A hollow piston rod needs a foot that bolts to its piston. The foot is welded to the rod.

z = 0 is the piston's top face.

- Piston: a 116 mm recess centres the foot. Eight M10 screws come up from below on a 70 mm radius, from 22.5°, and reach 17 mm in.
- The piston's guide band lies open on a 160 mm seat just below z = 0. The foot must keep it in.
- Rod: 120 × 104 mm, its end at z = 12.
- A ball nut, 75 mm across, reaches up to z = 35 in the middle.
- The ball screw's tip carries a support ring, 103.5 mm across. It must pass through the foot when the rod is slid on.
- Guide tube: 180 mm bore.
- At full stroke, a ring buffer, 170 × 130 mm, lies at z = 46. At least 10 mm must stay free.
- Air holes of 9 mm on 72 mm, 7.5° to each side of 45, 90 … 315°, must run on upward.
- 77 kN between rod and foot, either way.
- 12 a year.

Because it is welded, the foot is S355 like the rod, which welds well. It is turned from hollow bar.

At 166 mm across, it covers the band's 160 mm seat and stays 7 mm off the guide tube. At 34 mm thick, it holds M10 threads 21 mm deep without the drill breaking through, and leaves 12 mm to the buffer.

The rod drops 22 mm into a 120.1 mm socket and stands on a ledge, where the bore narrows to 105 mm. In push, that ledge takes 77 kN at about 32 MPa, so the seam is spared. In pull, a seam with a 4 mm throat round the rod would see 77,000 / (π × 120 × 4) = 51 MPa.

Heat distorts the foot, so its 115.95 mm spigot and its face are ground after welding, in one holding with the rod. It is then drilled and tapped.

The part in build123d (millimetres):

```python
"""Rod flange."""

import math
from collections import namedtuple
from build123d import *

Z = Vector(0, 0, 1)
PITCH = {3: 0.5, 4: 0.7, 5: 0.8, 6: 1, 8: 1.25, 10: 1.5, 12: 1.75, 16: 2}
LEAD_IN = 0.8  # chamfer on every spigot, seat and shaft end
SLIP = 0.05  # a spigot is so much under its bore
PILOT_H = 6
ROD_D = 120
ROD_BORE = 104
ROD_FLANGE_D, ROD_FLANGE_T, ROD_FLANGE_PILOT, ROD_SEAT = 166, 34, 116, 12  # welded on the rod's foot
PISTON_BOLT_R = 70
AIR_HOLE_D, AIR_HOLE_R = 9, 72  # 29 l/s pass the piston at full speed
DAMPER_COUNT = 8
Drilling = namedtuple("Drilling", "at way d deep tap pitch ream flat run_out", defaults=(False, None, False, False, 4))


def circle(r, count, start=0):
    """Points on a bolt circle; count may also be the angles."""
    angles = [start + 360 * k / count for k in range(count)] if isinstance(count, int) else count
    return [(r * math.cos(math.radians(a)), r * math.sin(math.radians(a))) for a in angles]


def holes(points, z, way, d, deep, **kind):
    return [Drilling(Vector(x, y, z), way, d, deep, **kind) for x, y in points]


def core(hole):
    """Diameter and depth of the drilled hole; a tapped one is drilled run_out pitches past its thread."""
    pitch = (hole.pitch or PITCH[hole.d]) if hole.tap else 0
    return round(hole.d - pitch + 0.01, 1), hole.deep + hole.run_out * pitch


def rod(d, at, way, length):
    return Solid.make_cylinder(d / 2, length, Plane(at, z_dir=way))


def drill(pattern):
    """What drills and taps take away, drill points included."""
    cuts = []
    for hole in pattern:
        d, deep = core(hole)
        cuts.append(rod(hole.d, hole.at - hole.way * 0.5, hole.way, hole.deep + 0.5))
        if hole.tap:
            cuts.append(rod(d, hole.at + hole.way * hole.deep, hole.way, deep - hole.deep))
        if d <= 25 and not hole.flat:
            cuts.append(Solid.make_cone(d / 2, 0, 0.3 * d, Plane(hole.at + hole.way * deep, z_dir=hole.way)))
    return cuts


def stepped(start, *steps, bore=False, blind=None, edge=LEAD_IN):
    """(r, z) along steps of (diameter, where it ends), with a lead-in on each standing edge. blind: which end of a bore, 0 or -1, is its floor."""
    points, way = [], 1 if bore else -1
    for k, (d, end) in enumerate(steps):
        r, begin = d / 2, steps[k - 1][1] if k else start
        ramp = 2 if k and abs(steps[k - 1][0] - d) < 1 else 0
        low = (steps[k - 1][0] - d) * way > 3 * edge if k else blind != 0
        high = (steps[k + 1][0] - d) * way > 3 * edge if k < len(steps) - 1 else blind != -1
        points += [(r + way * edge, begin), (r, begin + edge)] if low and d else [(r, begin + ramp)]
        points += [(r, end - edge), (r + way * edge, end)] if high and d else [(r, end)]
    return points


def turned(outside, inside=(), pattern=()):
    """A piece revolved about z, and drilled."""
    inside = inside or [(0, outside[0][1]), (0, outside[-1][1])]
    half = [*outside, *inside[::-1]]
    with BuildPart() as piece:
        with BuildSketch(Plane.XZ):
            Polygon(*half, align=None)
        revolve(axis=Axis.Z)
        if pattern:
            add(drill(pattern), mode=Mode.SUBTRACT)
    return piece.part


PISTON_SCREWS = circle(PISTON_BOLT_R, DAMPER_COUNT, 180 / DAMPER_COUNT)
AIR_HOLES = [point for side in (1, -1) for point in circle(AIR_HOLE_R, DAMPER_COUNT, side * 60 / DAMPER_COUNT)[1:]]  # none beside 0 degrees, as in the piston
ROD_FLANGE = (stepped(-PILOT_H, (ROD_FLANGE_PILOT - SLIP, 0), (ROD_FLANGE_D, ROD_FLANGE_T)), stepped(-PILOT_H, (ROD_BORE + 1, ROD_SEAT), (ROD_D + 0.1, ROD_FLANGE_T), bore=True),
              [*holes(PISTON_SCREWS, 0, Z, 10, 21, tap=True), *holes(AIR_HOLES, 0, Z, AIR_HOLE_D, ROD_FLANGE_T)])

result = turned(*ROD_FLANGE)
```
